Each servo motor's rotor has two identical cores, set back to back on the shaft, and each carries one row of six magnets.

- Shaft seat: 24.02 mm diameter, 88 mm long for both cores. One 8 mm key spans both and stands 3 mm out.
- Magnets: arcs of 52°, 39.6 mm long, 47 mm inside and 53 mm outside diameter, bonded on.
- A 0.3 mm band is wound over the magnets afterwards, inside a stator bore of 55 mm.
- The stator has 18 slots. The two rows must stand half a slot, 10°, apart, so that their cogging cancels.
- The core closes the magnets' flux path.
- 4 N m peak per core, 3,500 rpm.
- The rotor is balanced at both ends by adding mass, to grade G2.5.

We need 6,000 a year.

Every feature can run along the axis, which suits pressing and sintering, and sintered steel also carries the flux. Only the bore needs grinding, for a light press of 0.02 mm.

The magnet seat is 47 mm across and 40 mm long. Six ribs, 3 mm wide and 1.5 mm high, stand in the 8° gaps and space the magnets. At the outer end a 52 mm rim, 4 mm thick, stops them endwise and stays below the band.

The 10° step needs no second part. The ribs are turned 5° from the symmetrical position about the keyway. Flip one core over and its row moves 5° the other way, so a single tool makes both.

A ring groove in the rim's face, from 35 to 43 mm diameter and 6 mm deep, takes balancing putty. With the cores back to back, the two ring grooves lie at the two ends of the rotor.

The keyway is empty beyond the 56 mm key and just above it. Less what the key's denser steel makes up, this alone would leave each core 3.2 g light at 13.8 mm radius, or 44 g mm, and G2.5 allows only 5.4 g mm at each end of the 1.6 kg rotor. So the bore has a second groove opposite the keyway, 8 mm wide, over the full length and reaching 13.2 mm from the axis; it cancels the keyway's share to within 2 g mm. It is too shallow to take the key by mistake.

Putty makes up the rest at each end: 2 g mm from the keyway, 15 if the 0.5 kg of core and magnets stands 0.03 mm off centre, and 12 if one magnet is 0.5 g heavy, or 29 g mm together. Six holes in the rim, 4 mm wide and 6 mm deep, would be too small: putty of 2 g/cm³ in three neighbouring holes makes up 6 g mm at most. The ring groove, filled halfway round, makes up 36 g mm.

The model, in build123d:

```python
"""Rotor core. z = 0 lies in the middle of the rotor."""

import math
from build123d import *

LEAD_IN = 0.5
KEYS = {5: (5, 3, 2.3), 6: (6, 3.5, 2.8), 8: (7, 4, 3.3)}  # DIN 6885: height, depth in the shaft, depth in the hub
STATOR_BORE = 55
LAMINATIONS = 160
LAMINATION_T = 0.5
STACK_L = LAMINATIONS * LAMINATION_T
SLOTS = 18
POLES = 6
MAGNET_T = 3
MAGNET_ROWS = 2
BAND_T = 0.3
AIR_GAP = 0.7
CORE_D = STATOR_BORE - 2 * (AIR_GAP + BAND_T + MAGNET_T)
CORE_SEAT_D = 24
MAGNET_STEP = 180 / SLOTS  # the two rows stand half a slot apart, so that their cogging cancels
CORE_RIB, CORE_KEY = (3, 1.5), (8, 56)  # ribs space the magnets, and one key clocks both cores
CORE_RIM_D, CORE_RIM_L = 52, 4  # each core's rim is the magnets' end stop and a balancing plane
COUNTER_GROOVE = 13.2  # its reach from the axis; it balances the keyway, which the key fills only in part
BALANCE_GROOVE_D, BALANCE_GROOVE_L = (35, 43), 6  # it takes balancing putty, to grade G2.5


def slope(degrees):
    return math.tan(math.radians(degrees))


def chamfered(points):
    """An outline of (r, z) or (r, z, chamfer), with the chamfers worked in."""
    out = []
    for k, (r, z, *size) in enumerate(points):
        for near in (points[k - 1], points[(k + 1) % len(points)]) if size else ():
            share = size[0] / math.dist((r, z), near[:2])
            out.append((r + (near[0] - r) * share, z + (near[1] - z) * share))
        if not size:
            out.append((r, z))
    return out


def outline(points, radius=0, plane=Plane.XY):
    """A sketch of straight sides, with rounded corners if a radius is given."""
    with BuildSketch() as sketch:
        with BuildLine():
            Polyline(*points, close=True)
        make_face()
        if radius:
            fillet(sketch.vertices(), radius)
    face = sketch.sketch.face()
    return plane * Sketch([face if face.normal_at().Z > 0 else -face])


def half_section(points):
    """The half section of a turned shape, to be revolved about Z."""
    return outline(chamfered(points), plane=Plane.XZ)


def level(z):
    return Plane.XY.offset(z)


def peg(r, z0, z1, draft=0):
    """A boss, core or bore of radius r at z0 that narrows toward z1."""
    with BuildPart() as shape:
        revolve(half_section([(0, z0), (r, z0), (r - abs(z1 - z0) * slope(draft), z1), (0, z1)]), Axis.Z)
    return shape.part


def hub_keyway(bore, width, z0, z1):
    """A DIN 6885 keyway on the +X side of a bore along Z."""
    with BuildPart() as slot:
        with BuildSketch(level(z0)):
            Rectangle(bore / 2 + KEYS[width][2], width, align=(Align.MIN, Align.CENTER))
        extrude(amount=z1 - z0)
    return slot.part


MAGNET_L = STACK_L / MAGNET_ROWS
CORE_L = MAGNET_L + CORE_RIM_L


def core_section():
    """The magnet seats lie half the step off the keyway, so that two cores set back to back are a whole step apart."""
    with BuildSketch() as section:
        Circle(CORE_D / 2)
        with PolarLocations(CORE_D / 2, POLES, MAGNET_STEP / 2 + 180 / POLES):
            RectangleRounded(2 * CORE_RIB[1], CORE_RIB[0], 0.4)
    return section.sketch


with BuildPart() as core:
    extrude(core_section(), amount=MAGNET_L)
    add(peg(CORE_RIM_D / 2, MAGNET_L, CORE_L))
    add(peg(CORE_SEAT_D / 2, 0, CORE_L), mode=Mode.SUBTRACT)
    for z, way in ((0, 1), (CORE_L, -1)):
        add(peg(CORE_SEAT_D / 2 + LEAD_IN, z, z + way, 45), mode=Mode.SUBTRACT)
    add(hub_keyway(CORE_SEAT_D, CORE_KEY[0], 0, CORE_L), mode=Mode.SUBTRACT)
    with BuildSketch():
        Rectangle(COUNTER_GROOVE, CORE_KEY[0], align=(Align.MAX, Align.CENTER))
    extrude(amount=CORE_L, mode=Mode.SUBTRACT)
    with BuildSketch(level(CORE_L)):
        Circle(BALANCE_GROOVE_D[1] / 2)
        Circle(BALANCE_GROOVE_D[0] / 2, mode=Mode.SUBTRACT)
    extrude(amount=-BALANCE_GROOVE_L, mode=Mode.SUBTRACT)

result = core.part
```
